Three planet gears in a track drive turn on this part, which itself stands still and passes their reaction to the spindle. Datum: its face towards the motor, which rests on a bearing nut.

- Spindle spline: module 1.25, 40 teeth, 25°, tips 52.5 mm, full depth from 3.5 to 15.5 mm.
- Planets: 46 mm across, 34 mm wide, on 20 mm pins at 39 mm radius, 120° apart, with a 1 mm washer and 0.2 mm of play at each side. They mesh with a sun 40 mm across and a ring of 116 mm bore.
- An 8 x 22 mm dowel must stand 8.5 mm out of the datum face at 36 mm radius, to lock the nut.
- A neighbour's boss, 48 mm across, enters the far end; a thrust ring 60 mm across lies from 59 mm on.
- Pins are held by 3 x 16 mm spring pins.
- 1,250 N m at peak, either way; 10.7 kN per planet. Oil bath.
- 600 a year.

Both ends of each pin need support, so this is a cage: a 16 mm plate that carries the spline, a 6 mm cheek, and three pillars between them. As a cored sand casting in GJS-600 iron it comes in one piece, with no joint to carry 1,250 N m.

The cage is 110 mm across, 3 mm clear of the ring all round. Windows 55 mm wide and 36.4 mm long, with R6.5 corners, let each planet in from the side with its washers.

The spline lies only in the plate. 1,250 N m on 40 teeth, 2.25 mm high and 12 mm long, gives 46 MPa, so it is nitrided. The cheek has an eye of 54 mm, wider than the spline's roots, so the broach passes through; it also clears the neighbour's boss.

The dowel's blind hole sits between two planets, where a pillar backs the plate. Radial 3 mm holes in the plate take the spring pins. The tightest wall is 2 mm, between eye and pin bores.

CAD program (CadQuery, mm):

```python
"""Second carrier."""

import math
import cadquery as cq

DOWEL_D = 8
DOWEL_IN = 13.5
MODULE = 2
PRESSURE = 25
Z_RING = 60
Z_SUN_2 = 18
Z_PLANET_2 = 21
PLANETS = 3
ORBIT_2 = MODULE * (Z_SUN_2 + Z_PLANET_2) / 2
RING_BORE = MODULE * (Z_RING - 2)
WIDTH_2 = 34
PIN_D = 20
WASHER_T = 1
PLAY = 0.2
FIXED_SPLINE, FIXED_MINOR, FIXED_MAJOR = (1.25, 40, PRESSURE), 48, 52.5
SPLINE_PLAY, SPLINE_ROOM = 0.06, 0.5  # on each of two mating teeth; over the crests
CARRIER_2_D = 110
PLATE_2 = 16
CHEEK_2 = 6
EYE_2 = 54
GAP_2 = WIDTH_2 + 2 * (WASHER_T + PLAY)
CARRIER_2_L = PLATE_2 + GAP_2 + CHEEK_2
WINDOW_2 = (55, 10)
WINDOW_R = 6.5
ROLL_PIN_D = 3
LOCK_R, LOCK_ANGLE = 36, 60  # 9 notches against 40 spline teeth lock the nut at every degree, so wherever it is set


def toothed(module, teeth, pressure, root, crest, thicker):
    """Involute outline with a tooth on +x; thicker is added to the tooth at the pitch circle."""
    base = module * teeth / 2 * math.cos(math.radians(pressure))

    def involute(r):
        angle = math.acos(min(1, base / r))
        return math.degrees(math.tan(angle) - angle)

    def polar(r, angle):
        return r * math.cos(math.radians(angle)), r * math.sin(math.radians(angle))

    def point(r, side, turn):
        half = 90 / teeth + math.degrees(thicker / (module * teeth)) + involute(module * teeth / 2) - involute(r)
        return polar(r, turn + side * half)

    foot, top = root / 2, crest / 2
    radii = [foot + (top - foot) * (k / 5) ** 1.5 for k in range(6)]
    outline = cq.Workplane("XY").moveTo(*point(foot, -1, 0))
    for turn in spaced(teeth):
        outline = (
            outline
            .spline([point(r, -1, turn) for r in radii[1:]], includeCurrent=True)
            .threePointArc(polar(top, turn), point(top, 1, turn))
            .spline([point(r, 1, turn) for r in radii[-2::-1]], includeCurrent=True)
            .threePointArc(polar(foot, turn + 180 / teeth), point(foot, -1, turn + 360 / teeth))
        )
    return outline.close()


def spline_hole(spline, minor, major):
    return toothed(*spline, minor - 0.2, major + SPLINE_ROOM, SPLINE_PLAY)


def spaced(count, start=0):
    return [start + 360 * k / count for k in range(count)]


def blind_hole(d, core, thread, depth):
    """A drilled hole, tapped or reamed to d for part of its depth, up from z = 0."""
    return (
        cq.Workplane("XZ")
        .polyline([(0, 0), (d / 2, 0), (d / 2, thread), (core / 2, thread), (core / 2, depth), (0, depth + 0.3 * core)])
        .close()
        .revolve(360, (0, 0), (0, 1))
    )


PLANET_ANGLES = spaced(PLANETS)
LOCK_HOLE = (DOWEL_D, 7.8, DOWEL_IN, DOWEL_IN + 0.5)  # reamer, drill, reamed depth, drilled depth

# A cage with a window, a pin bore and a spring pin hole for each planet.
middle = PLATE_2 + GAP_2 / 2
cage = (
    cq.Workplane("XY")
    .circle(CARRIER_2_D / 2)
    .extrude(CARRIER_2_L)
    .edges("%CIRCLE")
    .chamfer(1)
    .faces(">Z")
    .workplane()
    .cboreHole(FIXED_MINOR, EYE_2, CARRIER_2_L - middle)
    .polarArray(ORBIT_2, 0, 360, PLANETS)
    .hole(PIN_D)
)
cage = cage.cut(spline_hole(FIXED_SPLINE, FIXED_MINOR, FIXED_MAJOR).extrude(middle))

width, floor = WINDOW_2
window = (
    cq.Workplane("YZ", origin=(floor, 0, middle))
    .rect(width, GAP_2)
    .extrude(RING_BORE)
    .edges("|X")
    .fillet(WINDOW_R)
)
roll_pin = cq.Workplane("YZ", origin=(ORBIT_2, 0, PLATE_2 / 2)).circle(ROLL_PIN_D / 2).extrude(RING_BORE)
for angle in PLANET_ANGLES:
    cage = cage.cut(window.rotate((0, 0, 0), (0, 0, 1), angle))
    cage = cage.cut(roll_pin.rotate((0, 0, 0), (0, 0, 1), angle))

lock_hole = blind_hole(*LOCK_HOLE).translate((LOCK_R, 0, 0)).rotate((0, 0, 0), (0, 0, 1), LOCK_ANGLE)
result = cage.cut(lock_hole)
```
